All positions in mm from the floor and the robot's middle; front is -y.
- Job: inner plate under the top opening of a mopping robot. It carries panel, frame, folding handle and charging jack, and passes a 24 N lift into the shell.
- Shell: opening 127 square, corners R24.5; lip underside z 66.7; bosses at (±70.5, ±28).
- Panel (99 square) and frame stand at z 60.7, with bosses at (±42.8, ±42.8), (±56.5, 19) and (0, 56.5). All bosses are 5.5 across, end at z 57.5 and take 2.6 x 8 screws from below.
- Handle: 4.3 pins along x at y -3.5, z 64.5, under the panel's edge. Tails 9 wide at x ±56.5 swing down on a 13.2 radius and must stop at 92°.
- Jack: 9 x 14 x 9.5, axis z 60.5, shoulder y -47.6. Its plug comes from -y, through a channel in the shell with its floor at z 52.5. Two ribs under the panel, 0.1 above the jack, hold it down.
- Battery top: z 47.9, at x -54; it must not lift.
- Motor and board need the middle open.
- 50,000 a year.

Eleven screws, a jack and a hinge meet here, so a moulded ABS plate with local wells suits better than separate brackets. The plate is 1.8 mm thick, with an 88 mm square window for motor and board.

Its raised rim ends 0.15 mm under the shell's lip. A lift presses the deck up against the shell's bosses, and against that lip only once the deck has bent by 0.15 mm, so it doesn't pull on the four shell screws.

Each boss sits in a 6.1 mm well, which centres panel and frame before the screws go in. Saddles form the lower halves of the eyes for the handle's pins; the panel closes them from above.

The tails swing in tubs 10 mm wide, whose front walls stop the handle at 92°. The left tub's underside lies at z 47.9, so it also holds the battery down. The plug's pocket and the jack's seat are open at the top, and the jack just drops in.

The part in build123d (millimetres):

```python
"""Deck."""

from math import cos, hypot, radians, sin, tan
from build123d import *

DRAFT = 1
SHUT_OFF = 3  # where the halves of a mould slide on each other
WALL = 1.8
INSIDE_R = 0.5
CLEAR_D = 2.9
TOP = 68
CORE = 39
OPENING_R = 24.5
SHELL_WALL = 2.2
LIP_Z = 66.7  # underside of the lip that overlies the deck
CHANNEL_W = 27
CHANNEL_Z = 52.5
CHANNEL_R = 4
CHANNEL_LEAN = 5
OPENING = CORE + OPENING_R
GAP = 0.3
PANEL_HALF = 49.5
FRAME_T = 7
PIVOT_Y, PIVOT_Z = -3.5, TOP - FRAME_T / 2
PIN_D, PIN_L, EYE_D = 4.3, 2.6, 4.5
STUB_L = 2
EYE_X = PANEL_HALF + GAP - PIN_L - STUB_L - 0.3
HANDLE_UPRIGHT = 92
ARM_X = (OPENING + PANEL_HALF) / 2
TAIL_L = 12
TAIL_W = 9
TAIL_DOWN = 5.5
DECK_Z = TOP - FRAME_T - GAP
DECK_RIM = 1.5
DECK_WINDOW, DECK_WINDOW_R = 88, 16
SEAT_Z, SEAT_D = 57.5, 6.1  # wells that take the bosses of shell, panel and frame
JACK_Z, JACK_W, JACK_H, JACK_L, JACK_NOSE_D = 60.5, 9, 9.5, 14, 8  # DC jack 5.5 x 2.1
JACK_Y = WALL + 0.1 - PANEL_HALF
SOLE_T = 2
BASE_Z = SOLE_T  # the base stands on the mop's sole
FLOOR_Z = BASE_Z + 2
PACK_H = 42.5
PAD_T = 2
PACK_Z = FLOOR_Z + 0.7 * PAD_T
mirrored = lambda x, y: [(sx * x, sy * y) for sx in (1, -1) for sy in (1, -1)]
DECK_SCREWS = mirrored(70.5, 28)
PANEL_SCREWS = mirrored(42.8, 42.8)
FRAME_SCREWS = [(ARM_X, 19), (-ARM_X, 19), (0, ARM_X)]
STANDING = (Align.CENTER, Align.CENTER, Align.MIN)


def level(z):
    return Plane.XY.offset(z)


def lean(height, angle=DRAFT):
    return abs(height) * tan(radians(angle))


def turned(*outline):
    """A body of revolution about z, from its corners (radius, z)."""
    with BuildPart() as body:
        with BuildSketch(Plane.XZ):
            Polygon(*outline, align=None)
        revolve(axis=Axis.Z)
    return body.part


def square(half, corner, z=0):
    with BuildSketch(level(z)) as outline:
        RectangleRounded(2 * half, 2 * half, corner)
    return outline.sketch


def rim(r, z):
    """The outline that runs round the corners' centres at radius r."""
    return square(CORE + r, r, z)


def channel_section(grow, y):
    """The section of the plug's channel at y, grown by a wall."""
    floor, top = CHANNEL_Z - grow, TOP + 8
    half = lambda z: CHANNEL_W / 2 + grow + (z - TOP) * tan(radians(CHANNEL_LEAN))
    with BuildSketch(Plane.XZ.offset(-y)) as section:
        Polygon((-half(floor), floor), (half(floor), floor), (half(top), top), (-half(top), top), align=None)
        fillet(section.vertices().group_by(Axis.Y)[0], CHANNEL_R + grow)
    return section.sketch


def opening(grow=0):
    """The opening for deck and frame, wider below."""
    depth = TOP - CHANNEL_Z + 5
    with BuildPart() as way:
        extrude(rim(OPENING_R + grow + lean(depth, SHUT_OFF), TOP - depth), depth + 1, taper=SHUT_OFF)
    return way.part


def pocket(grow=0, front=-OPENING - 3):
    """The plug's pocket in the deck, below the handle's recess."""
    with BuildPart() as way:
        extrude(channel_section(grow, -CORE), -CORE - front, dir=(0, -1, 0))
        split(bisect_by=Plane((0, grow - PANEL_HALF, DECK_Z), z_dir=(0, -1, lean(1))))
    return way.part


def jack_tub(grow=0):
    """The jack's seat behind the pocket."""
    floor = JACK_Z - JACK_H / 2 - grow
    with BuildPart() as tub:
        with BuildSketch(level(floor)):
            with Locations((0, JACK_Y + JACK_L / 2 + 0.1)):
                Rectangle(JACK_W + 0.2 + 2 * grow, JACK_L + 0.2 + 2 * grow)
        extrude(amount=DECK_Z - floor, taper=-DRAFT)
    return tub.part


def seat_well(grow=0):
    r, floor = SEAT_D / 2 + grow, SEAT_Z - grow * WALL / 1.5
    return turned((0, floor), (r, floor), (r + lean(DECK_Z - floor, 2), DECK_Z), (0, DECK_Z))


def tail_tub(grow=0):
    """The tub in which a tail of the handle swings. Its front wall is the stop; the floor of the left one holds the battery down."""
    angle, floor = radians(HANDLE_UPRIGHT), PACK_Z + PACK_H + 1.6
    front, back = PIVOT_Y + TAIL_L * cos(angle) - TAIL_DOWN * sin(angle), PIVOT_Y + hypot(TAIL_L, TAIL_DOWN) + 0.6
    with BuildPart() as tub:
        with BuildSketch(level(floor - grow * 1.6 / WALL)):
            with Locations((0, (front + back) / 2)):
                RectangleRounded(TAIL_W + 1 + 2 * grow, back - front + 2 * grow, INSIDE_R + grow)
        extrude(amount=DECK_Z - floor + grow * 1.6 / WALL, taper=-DRAFT)
    return tub.part


seats = DECK_SCREWS + PANEL_SCREWS + FRAME_SCREWS
with BuildPart() as beyond:  # where the shell's channel takes over
    add(pocket(SHELL_WALL + 0.25, -OPENING - 10))
    add(split(opening(-0.15), level(DECK_Z), Keep.BOTTOM, mode=Mode.PRIVATE), mode=Mode.SUBTRACT)
with BuildPart() as deck:
    with BuildSketch(level(DECK_Z)):
        RectangleRounded(2 * (OPENING + DECK_RIM), 2 * (OPENING + DECK_RIM), OPENING_R + DECK_RIM)
        with Locations(*[(x - 3 * x / abs(x), y) for x, y in DECK_SCREWS]):  # ears
            SlotCenterToCenter(6, 11)
        RectangleRounded(DECK_WINDOW, DECK_WINDOW, DECK_WINDOW_R, mode=Mode.SUBTRACT)
    extrude(amount=-WALL)
    with BuildSketch(level(DECK_Z)):
        add(rim(OPENING_R + DECK_RIM, 0))
        add(rim(OPENING_R - 0.1, 0), mode=Mode.SUBTRACT)
    extrude(amount=LIP_Z - 0.15 - DECK_Z, taper=DRAFT)
    add(split(pocket(WALL), level(DECK_Z), Keep.BOTTOM, mode=Mode.PRIVATE))
    add(jack_tub(1.5))
    with Locations((ARM_X, 0), (-ARM_X, 0)):
        add(tail_tub(WALL))
        add(tail_tub(), mode=Mode.SUBTRACT)
    with Locations(*seats):
        add(seat_well(1.5))
        add(seat_well(), mode=Mode.SUBTRACT)
        Cylinder(CLEAR_D / 2, DECK_Z, align=STANDING, mode=Mode.SUBTRACT)
    add(pocket(), mode=Mode.SUBTRACT)
    add(jack_tub(), mode=Mode.SUBTRACT)
    add(beyond.part, mode=Mode.SUBTRACT)
    with BuildSketch(Plane.XZ.offset(-JACK_Y)):  # saddle for the jack's nose
        with Locations((0, JACK_Z + 2)):
            SlotCenterToCenter(4, JACK_NOSE_D + 0.3, rotation=90)
    extrude(amount=WALL + 0.5, both=True, mode=Mode.SUBTRACT)
    with Locations((0, JACK_Y + JACK_L - 3.5, 0)):  # window for its tags
        Box(7.4, 4.4, DECK_Z, align=STANDING, mode=Mode.SUBTRACT)
    with BuildSketch(level(DECK_Z)):  # saddles under the handle's pins
        with Locations(*[(side * (PANEL_HALF + EYE_X - 0.1) / 2, PIVOT_Y) for side in (1, -1)]):
            Rectangle(PANEL_HALF - 0.3 - EYE_X - 0.2, PIN_D - 0.2)
    extrude(amount=PIVOT_Z - 1.2 - DECK_Z)
    with Locations(Location((0, PIVOT_Y, PIVOT_Z), (0, 90, 0))):
        Cylinder(EYE_D / 2, 2 * PANEL_HALF, mode=Mode.SUBTRACT)

result = deck.part
```
